A low pitched roof butts against the wall of a taller animal house, and each slope needs a board under its felt. Distances run down the 15° slope from the ridge, and along the ridge from the outer face of the house's posts.

- Between the two posts the wall's boards lie 6.5 mm behind the posts' faces. The posts begin 197.5 mm from the ridge, measured level. The roof must close up to boards and posts alike.
- Felt 2 mm thick wraps the eave and both ends.
- The eave wall's outer face is 235.5 mm down the slope; the far end wall's is at 720 mm. Overhang both by at least 20 mm.
- Ridge-cap screws, 3.5 x 20 mm, come from below, 14 mm down the slope, at 65, 375 and 685 mm. They need 9 mm of bite beyond board and felt.
- One piece must serve both slopes, which are opposite hands.
- Rain and frost; 10,000 a year.

The house wall shapes this board. It is 9 mm plywood, the thickness that gives the cap screws their 9 mm of bite through 2 mm of felt.

The main rectangle is 264 x 746 mm. It starts 2 mm from the posts' faces, the thickness of the felt, and ends 28 mm past the far wall and about 29 mm past the eave wall along the slope. Between the posts a tongue reaches 6.5 mm further, so its felt touches the wall boards. The tongue stops 200 mm from the ridge line, which keeps its upper edge about 2 mm clear of the post. The notch has a 3.5 mm inner radius.

The three 4 mm holes go straight through and lie symmetrically about the rectangle's middle. Turned over, the same board fits the other slope, so one jig makes both.

The model, in CadQuery:

```python
"""Run deck, the board under the felt of the low roof.

x runs down the slope from the ridge, y along the ridge from the rectangle's middle, z up from the underside.
The outer face of the house's posts is at y = -375.
"""

import cadquery as cq

POST_T = 20
BOARD_T = 7
CLEAR = 4
DECK_T = 9
RIDGE_GAP = 1
WALL_GAP, TONGUE_L, NOTCH_R = (POST_T - BOARD_T) / 2, 199, 3.5  # the run roof is notched round the posts to reach the boards
RUN_DECK = (264, 746)
CAP_SCREW = 14
RUN_ROWS = (-310, 0, 310)

size = RUN_DECK
rows = RUN_ROWS

tongue = cq.Workplane("XY", origin=(RIDGE_GAP, -size[1] / 2 - WALL_GAP, 0)).box(
    TONGUE_L, size[1] / 2 + WALL_GAP, DECK_T, centered=False
)

result = (
    cq.Workplane("XY", origin=(RIDGE_GAP, 0, 0))
    .box(size[0], size[1], DECK_T, centered=(False, True, False))
    .union(tongue)
    .edges("|Z")
    .edges(cq.selectors.NearestToPointSelector((RIDGE_GAP + TONGUE_L, -size[1] / 2, DECK_T / 2)))
    .fillet(NOTCH_R)
    .faces(">Z")
    .workplane(origin=(0, 0, DECK_T))
    .pushPoints([(CAP_SCREW, y) for y in rows])
    .hole(CLEAR)
)
```
